- Second large wheel in a servo's gear train, turning round a fixed hood that covers the motor's pinion.
- Datum: underside of its teeth, on its own axis.
- Hood: within 3.5 mm of the axis, up to 0.8 mm. On it stands a fixed boss, 3.6 mm across at most, up to 3.8 mm.
- Driven by a 9-tooth pinion, module 0.3, 20°, shift +0.45, at 7.5 mm centres, with teeth from −0.4 to 2.8 mm. Ratio 4.56:1; 7 N at stall.
- It drives an 11-tooth metal pinion, module 0.3, shift +0.4, turned down to 3.6 mm between 3.8 and 5.9 mm.
- Neighbouring gears: one below −0.4 mm, one above 6.3 mm. Above 2.8 mm, stay within 4.5 mm of the axis.
- About 900 rpm, greased, up to 50 °C. 100,000 a year.

The teeth belong low down and the pinion sits high up, with a fixed boss between. The wheel is therefore shaped like a hat: a toothed rim hanging round the hood, a web over it, and a drum reaching up past the boss.

It has 41 teeth and is 12.6 mm across, with a 2.4 mm face. The rim's bore is 8.2 mm, and the web starts at 1.2 mm, 0.4 mm above the hood. The drum is 6.2 mm outside and 3.9 mm inside where it ends over the boss. At the top, a splined socket 2.1 mm long presses onto the pinion with 0.02 mm of tightness.

I estimate 50 MPa at the tooth roots. Acetal, at about 65, would leave little in hand, so I mould it in PBT-GF30, which bears 130. The gate lies in a well in the rim's face, where its stub clears the gear below.

CAD program (CadQuery, mm):

```python
"""Second wheel. A toothed rim, a web, and a drum that reaches over the hood's boss to the pinion."""

import math
import cadquery as cq


class Teeth:
    def __init__(self, module, count, pressure, shift, addendum, thinning):
        self.module, self.count, self.pressure = module, count, pressure
        self.shift, self.addendum, self.thinning = shift, addendum, thinning  # in modules; thinning gives the backlash


class Pinion:
    def __init__(self, teeth, seat_d, seat_l):
        self.teeth, self.seat_d, self.seat_l = teeth, seat_d, seat_l


WHEEL_2 = Teeth(0.3, 41, 20, -0.45, 1.0, 0.14)
PINION_2 = Teeth(0.3, 11, 20, 0.4, 1.0, 0.06)
PASSING = 0.4
WHEEL_2_Z, WEB_Z = 20.6, 21.8  # the second wheel's rim hangs round the hood, and its web passes over it
GEAR_3_Z, WHEEL_3_Z = 23.4, 26.9
WHEEL_2_TOP, DRUM_TOP = GEAR_3_Z - PASSING, WHEEL_3_Z - PASSING
RIM_BORE, DRUM_D, DRUM_BORE = 8.2, 6.2, 3.9
HOOD_BOSS_Z = 24.4
SECOND_PINION = Pinion(PINION_2, 3.6, DRUM_TOP - HOOD_BOSS_Z)
SEAT_TIGHT = 0.02
RIM_GATE_R = 4.6
WELL_D, WELL_FLOOR_D, WELL_DEEP = 1.4, 1.2, 0.4


def polar(radius, angle):
    return radius * math.cos(math.radians(angle)), radius * math.sin(math.radians(angle))


def tip_radius(teeth):
    return teeth.module * (teeth.count / 2 + teeth.shift + teeth.addendum)


def root_radius(teeth):
    return teeth.module * (teeth.count / 2 + teeth.shift - 1.25)


def gear_outline(plane, teeth):
    """Involute teeth, radial under the base circle, with round roots; one tooth points along +X."""
    count, pressure = teeth.count, math.radians(teeth.pressure)
    base, root, tip = teeth.module * count / 2 * math.cos(pressure), root_radius(teeth), tip_radius(teeth)
    foot = root + 0.3 * teeth.module
    start = max(base, foot)
    thickness = math.pi / 2 + 2 * teeth.shift * math.tan(pressure) - teeth.thinning
    involute = lambda angle: math.tan(angle) - angle
    half = lambda r: math.degrees(thickness / count + involute(pressure) - involute(math.acos(base / r)))
    radii = [start + (tip - start) * f for f in (0, 0.1, 0.3, 0.6, 1)]
    step = 360 / count
    outline = plane.moveTo(*polar(foot, -half(start)))
    for k in range(count):
        at = k * step
        if start > foot:
            outline = outline.lineTo(*polar(start, at - half(start)))
        outline = (
            outline.spline([polar(r, at - half(r)) for r in radii[1:]], includeCurrent=True)
            .threePointArc(polar(tip, at), polar(tip, at + half(tip)))
            .spline([polar(r, at + half(r)) for r in radii[-2::-1]], includeCurrent=True)
        )
        if start > foot:
            outline = outline.lineTo(*polar(foot, at + half(start)))
        outline = outline.threePointArc(polar(root, at + step / 2), polar(foot, at + step - half(start)))
    return outline.close()


def splined_socket(plane, pinion):
    """A wheel's splined socket: it is tight on the tops of the pinion's turned-down teeth, and clears their roots."""
    tops = plane.circle((pinion.seat_d - SEAT_TIGHT) / 2).extrude(pinion.seat_l)
    roots = plane.circle(root_radius(pinion.teeth) + 0.4 * pinion.teeth.module).extrude(pinion.seat_l)
    return gear_outline(plane, pinion.teeth).extrude(pinion.seat_l).intersect(tops).union(roots)


def rim(part, z, radius=None):
    """The round edges at one height, or those of one radius there."""
    edges = part.edges("%CIRCLE").filter(lambda edge: abs(edge.Center().z - z) < 1e-3).vals()
    return edges if radius is None else [edge for edge in edges if abs(edge.radius() - radius) < 0.012]


def gate_well(radius):
    """The well round a point gate, in a piece's underside at z = 0."""
    return cq.Solid.makeCone(WELL_D / 2, WELL_FLOOR_D / 2, WELL_DEEP, pnt=cq.Vector(radius, 0, 0))


web, face, socket, top = (z - WHEEL_2_Z for z in (WEB_Z, WHEEL_2_TOP, HOOD_BOSS_Z, DRUM_TOP))
drum = cq.Solid.makeCone(DRUM_D / 2 + 0.05, DRUM_D / 2, top - face, pnt=cq.Vector(0, 0, face))
wheel = (
    gear_outline(cq.Workplane("XY"), WHEEL_2)
    .extrude(face)
    .union(cq.Workplane(obj=drum))
    .cut(cq.Workplane(obj=cq.Solid.makeCone(RIM_BORE / 2 + 0.05, RIM_BORE / 2, web)))
    .cut(cq.Workplane(obj=cq.Solid.makeCone(DRUM_BORE / 2 + 0.1, DRUM_BORE / 2, socket)))
)
wheel = wheel.newObject(rim(wheel, face, DRUM_D / 2 + 0.05) + rim(wheel, web) + rim(wheel, top)).fillet(0.3)
wheel = wheel.cut(splined_socket(cq.Workplane("XY", origin=(0, 0, socket)), SECOND_PINION))
wheel = wheel.cut(cq.Workplane(obj=gate_well(RIM_GATE_R)))

result = wheel
```
